Two threaded coolant ports pass through a chiller's rear panel, one 76 mm above the other. Users tighten hose fittings in them with a spanner. This part must keep both ports from turning. Measure from the lower port's axis and the panel's inner face.

- Each port's shank is 27 mm across, with two flats 24 mm apart that face left and right.
- The shank's M27 x 1.5 thread runs from 2.5 to 12.5 mm behind the panel. A nut, 6 mm high, clamps this part to the panel and must sit wholly on thread.
- A corner post stands 18 mm to the right. From 92 mm upward, a rail stands 16 mm to the right.
- An insulated valve lies 30 mm below.
- The ports run as cold as -15 °C, so water condenses here.
- Yearly need: 1,500.

Each port can hold the other. One flat plate with two keyed holes turns a twist at one port into a side force on its neighbour: 1 N·m / 0.076 m = 13 N for each newton-metre. No extra screws through the panel are needed.

The plate is laser cut from 304 stainless, which stays sound in the condensation around cold brass. The holes are 27.4 mm across with flats 24.2 mm apart. The 0.2 mm of play lets both ports enter at once and allows only about 1° of turn.

Thickness is bounded on both sides. Under 2.5 mm the nut would not be wholly on thread; over 6.5 mm it would run off the end. At 5 mm it sits between 5 and 11 mm.

The outline is 38 x 116 mm. It reaches 16 mm to the right, 2 mm short of the post, and its 8 mm corner radius keeps it off the rail. To the left it reaches 22 mm, where there is room for more metal beside the flats.

The part in CadQuery (millimetres):

```python
"""Key plate.

The origin lies on the panel's inner face, midway between the ports: 38 mm above the lower port's axis.
Seen from inside the chiller, x points right, y up and z away from the panel.
"""

import cadquery as cq

SIDES = (-1, 1)
M27_FINE = (27, 1.5)
SUPPLY_Z = 527
RETURN_Z = 603
PORT_FLATS = 32
PORT_THREAD = M27_FINE
PORT_KEY = 24
KEY_PLATE_T, KEY_PLATE_XS, KEY_PLATE_END, KEY_PLATE_PLAY = 5, (-22, 16), 20, 0.2

apart, (left, right) = RETURN_Z - SUPPLY_Z, KEY_PLATE_XS
ports = [(0, s * apart / 2) for s in SIDES]

keyholes = (
    cq.Workplane("XY")
    .pushPoints(ports)
    .circle(PORT_THREAD[0] / 2 + KEY_PLATE_PLAY)
    .extrude(KEY_PLATE_T)
    .intersect(
        cq.Workplane("XY")
        .pushPoints(ports)
        .rect(PORT_KEY + KEY_PLATE_PLAY, PORT_FLATS)
        .extrude(KEY_PLATE_T)
    )
)

plate = (
    cq.Workplane("XY", origin=((left + right) / 2, 0, 0))
    .box(right - left, apart + 2 * KEY_PLATE_END, KEY_PLATE_T, centered=(True, True, False))
    .edges("|Z")
    .fillet(8)
    .cut(keyholes)
)

result = plate
```
